We need the main body of a stationary air chuck, 1,200 a year, working face up in coolant; heights are from its underside. A flange closes it below with a 174.9 mm spigot 6 mm high, six M8 screws at 98 mm radius, the first at 0°, a 6 mm dowel standing 6 mm proud at the same radius, 90°, and a 4 mm air riser at 97.5 mm radius, 285.5°; above that a 174.6 mm piston, 17 mm thick, strokes 11 mm at 8 bar on a 31.95 mm rod, whose 79.95 mm wedge head sweeps from 54 to 84 mm. Three jaws at 90°, 210° and 330° slide radially with soles at 59 mm, shoulders 57 x 13.95 mm and necks 34.95 mm wide, each taking 16 kN outward at 109.5 mm; an 87.6 mm cover, 5 mm thick, is held by M5 x 45 screws at 36 mm radius midway between jaws, top jaws pass at 91 mm, and table washers stand 108 mm from the axis.

The body is cylinder and jaw guide in one, so it needs a steel that hardens locally. 42CrMo4 is turned from sawn bar, because forging dies don't pay at 1,200 a year. It is then slotted, drilled, induction-hardened round the guides and ground.

The cylinder is 175 mm across and 34 mm deep: 17 mm of piston, 11 mm of stroke and the 6 mm spigot. A 14 mm wall above it holds the rod seal and wiper. The wiper sits in a gland raised 2 mm above the floor, so coolant lying there drains before it reaches the lip.

Each T-slot has a 35 mm neck and a 58 x 14 mm undercut. The undercut runs straight into the 80 mm wedge bore, so the wheel can grind floor and roof from end to end. Above it, 17 mm of steel holds the shoulders down.

Two 10 mm drains fall at 2° to the rim. A plugged cross drilling leads air from the riser to a groove at the cylinder roof.

The model, in build123d:

```python
"""Body."""

from math import cos, radians, sin, sqrt, tan
from build123d import *

LEAD = 0.5                   # lead-in and edge chamfers
DRILL_POINT = 140
M5 = (5, 0.8, 4.2)
M8 = (8, 1.25, 6.8)
G116 = (7.723, 0.907, 6.8)   # G1/16 (ISO 228) for an R1/16 taper plug
JAW_ANGLES = (330, 210, 90)
BOLT_R = 98
BOLT_COUNT = 6
DOWEL_ANGLE = 90
DOWEL_CLEAR, DOWEL_ROOM = 6.5, 8             # in the body: the spigot centres, the dowel only clocks
BODY_D, BODY_H, BODY_EDGE = 215, 90, 2
RING_DS, RING_DEPTH = (103, 124, 145), 0.5   # V-grooves to centre the work by
SLOT_W, WAY_W, WAY_H, WAY_Z = 35, 58, 14, 59 # the T-slot of a master jaw
MOUTH_EDGE = 0.8                             # its upright edges at the rim
WAY_END_X, WAY_END_R = 27, 25                # its undercut runs straight out into the wedge's bore, so floor and roof are ground from end to end
BORE_D, BORE_H = 175, 34                     # cylinder
BORE_LEAD = (1.3, 3.6)                       # across and along: 20 degrees for the piston seal
GALLERY_D, GALLERY_H = 177, 7.5              # run-out of the bore; the closing air enters here
ROD_D, WALL_T = 32, 14
ROD_GROOVE_D = 38
ROD_GROOVE_W = 4.2
ROD_LAND = 3.5
GLAND_D, GLAND_H = 46, 2                     # it lifts the wiper off the floor of the wedge's bore
WIPER_D = 40
WIPER_FOOT = 4
WIPER_RIM_D, WIPER_RIM_H = 38, 1             # the rim that keeps it in
WEDGE_D, FLOOR_D = 80, 79                    # the wedge's bore, and its sunk floor
DRAIN_D, DRAIN_ANGLES = 10, (45, 135)        # coolant and fines leave the wedge's bore at the back
DRAIN_SUNK, DRAIN_FALL, DRAIN_PAST = 1, 2, 2 # under the floor, degrees, and into the bore
RISER_ANGLE, CROSS_Z = 285.5, 29             # the plugged cross drilling
RISER_D, RISER_R = 4, 97.5
PLUG_THREAD = 8
BOLT_THREAD, BOLT_DRILL = 15, 19
COVER_D = 88
COVER_T = 5
COVER_SCREW_R = 36
COVER_THREAD, COVER_DRILL = 7.5, 9.5
ROD_GROOVE_Z = BORE_H + ROD_LAND
FLOOR_Z = BORE_H + WALL_T
GLAND_Z = FLOOR_Z + GLAND_H
WIPER_Z = GLAND_Z - WIPER_RIM_H - WIPER_FOOT
DRAIN_RUN = (BODY_D - WEDGE_D) / 2
DRAIN_Z = FLOOR_Z - DRAIN_SUNK + DRAIN_D / 2 - DRAIN_RUN * tan(radians(DRAIN_FALL))      # at the rim
RISER_XY = (RISER_R * cos(radians(RISER_ANGLE)), RISER_R * sin(radians(RISER_ANGLE)))
BETWEEN_JAWS = [(a + 60) % 360 for a in JAW_ANGLES]
UP = (Align.CENTER, Align.CENTER, Align.MIN)


def polar(r, angle):
    return r * cos(radians(angle)), r * sin(radians(angle))


def mirrored(half):
    """A closed outline from its right half."""
    return [*half, *[(-u, v) for u, v in reversed(half)]]


def turned(profile):
    """A solid of revolution about z from (radius, z) corners."""
    with BuildPart() as solid:
        with BuildSketch(Plane.XZ):
            Polygon(*profile, align=None)
        revolve(axis=Axis.Z)
    return solid.part


def drilled(d, depth, lead=0, wide_d=None, wide_depth=0):
    """A hole from z = 0 down, with its lead-in, its tapped or reamed length and the drill's point."""
    mouth = (wide_d or d) / 2
    wall = [(mouth + lead, 0), (mouth, -lead)] if lead else [(mouth, 0)]
    if wide_d:
        wall += [(mouth, -wide_depth), (d / 2, -wide_depth)]
    return turned([(0, 0), *wall, (d / 2, -depth), (0, -depth - d / 2 / tan(radians(DRILL_POINT / 2)))])


def tapped(size, thread_depth, drill_depth, lead=LEAD):
    return drilled(size[2], drill_depth, lead, size[0], thread_depth)


r, bore, rod, wedge, recess = BODY_D / 2, BORE_D / 2, ROD_D / 2, WEDGE_D / 2, COVER_D / 2
gland, rim, seat, mouth = GLAND_D / 2, WIPER_RIM_D / 2, BODY_H - COVER_T, sqrt(r**2 - (SLOT_W / 2)**2)
with BuildPart() as body:
    with BuildSketch(Plane.XZ):
        Polygon((bore + BORE_LEAD[0], 0), (r - LEAD, 0), (r, LEAD), (r, BODY_H - BODY_EDGE), (r - BODY_EDGE, BODY_H),
                (recess + LEAD, BODY_H), (recess, BODY_H - LEAD), (recess, seat), (wedge + LEAD, seat), (wedge, seat - LEAD), (wedge, GLAND_Z),
                (FLOOR_D / 2, GLAND_Z), (FLOOR_D / 2, FLOOR_Z), (gland, FLOOR_Z), (gland, GLAND_Z), (rim + LEAD, GLAND_Z), (rim, GLAND_Z - LEAD), (rim, WIPER_Z),
                (rod + LEAD, WIPER_Z), (rod, WIPER_Z - LEAD), (rod, BORE_H + LEAD), (rod + LEAD, BORE_H), (bore, BORE_H), (bore, BORE_LEAD[1]), align=None)
        with Locations((0, BORE_H - GALLERY_H)):
            Rectangle(GALLERY_D / 2, GALLERY_H, align=Align.MIN, mode=Mode.SUBTRACT)
        with Locations((0, ROD_GROOVE_Z)):
            Rectangle(ROD_GROOVE_D / 2, ROD_GROOVE_W, align=Align.MIN, mode=Mode.SUBTRACT)
        with Locations((0, WIPER_Z)):
            Rectangle(WIPER_D / 2, WIPER_FOOT, align=Align.MIN, mode=Mode.SUBTRACT)
        with Locations(*[(d / 2, BODY_H) for d in RING_DS]):
            Polygon((-RING_DEPTH, 0), (0, -RING_DEPTH), (RING_DEPTH, 0), align=None, mode=Mode.SUBTRACT)
    revolve(axis=Axis.Z)
    # Three T-slots for the master jaws
    for angle in JAW_ANGLES:
        with BuildSketch(Plane.YZ.rotated((0, 0, angle))):
            Polygon(*mirrored([(SLOT_W / 2, WAY_Z), (SLOT_W / 2, BODY_H - LEAD), (SLOT_W / 2 + LEAD, BODY_H)]), align=None)
        extrude(amount=r, mode=Mode.SUBTRACT)
        with BuildSketch(Plane.XY.offset(WAY_Z).rotated((0, 0, angle))):
            with Locations((WAY_END_X - WAY_END_R, 0)):
                RectangleRounded(BODY_D, WAY_W, WAY_END_R, align=(Align.MIN, Align.CENTER))
        extrude(amount=WAY_H, mode=Mode.SUBTRACT)
        with BuildSketch(Plane.XY.offset(WAY_Z + WAY_H).rotated((0, 0, angle))):
            with Locations((mouth, SLOT_W / 2), (mouth, -SLOT_W / 2)):
                RegularPolygon(MOUTH_EDGE, 4)
        extrude(amount=BODY_H, mode=Mode.SUBTRACT)
    # Floor of the wedge's bore: the cover's screws, and two drains that fall toward the rim
    with Locations(*[(*polar(COVER_SCREW_R, a), FLOOR_Z) for a in BETWEEN_JAWS]):
        add(tapped(M5, COVER_THREAD, COVER_DRILL, 0), mode=Mode.SUBTRACT)
    with Locations(*[Rot(0, 0, a) * Pos(r, 0, DRAIN_Z) * Rot(0, 90 + DRAIN_FALL, 0) for a in DRAIN_ANGLES]):
        add(drilled(DRAIN_D, DRAIN_RUN + DRAIN_PAST, LEAD), mode=Mode.SUBTRACT)
        Cone(DRAIN_D / 2 + LEAD, DRAIN_D / 2 + 2 * LEAD, LEAD, align=UP, mode=Mode.SUBTRACT)
    # Underside: flange screws, dowel and air riser
    with Locations(*[Location((*polar(BOLT_R, 360 * k / BOLT_COUNT), 0), (180, 0, 0)) for k in range(BOLT_COUNT)]):
        add(tapped(M8, BOLT_THREAD, BOLT_DRILL), mode=Mode.SUBTRACT)
    with Locations(Location((*polar(BOLT_R, DOWEL_ANGLE), 0), (180, 0, 0))):
        add(drilled(DOWEL_CLEAR, DOWEL_ROOM, LEAD), mode=Mode.SUBTRACT)
    with Locations(Location((*RISER_XY, 0), (180, 0, 0))):
        add(drilled(RISER_D, CROSS_Z), mode=Mode.SUBTRACT)
    # Cross drilling from the riser to the gallery; its mouth is plugged
    with Locations(Rot(0, 0, RISER_ANGLE) * Pos(r, 0, CROSS_Z) * Rot(0, 90, 0)):
        add(tapped(G116, PLUG_THREAD, r - RISER_R), mode=Mode.SUBTRACT)
        add(drilled(RISER_D, r - bore), mode=Mode.SUBTRACT)

result = body.part
```
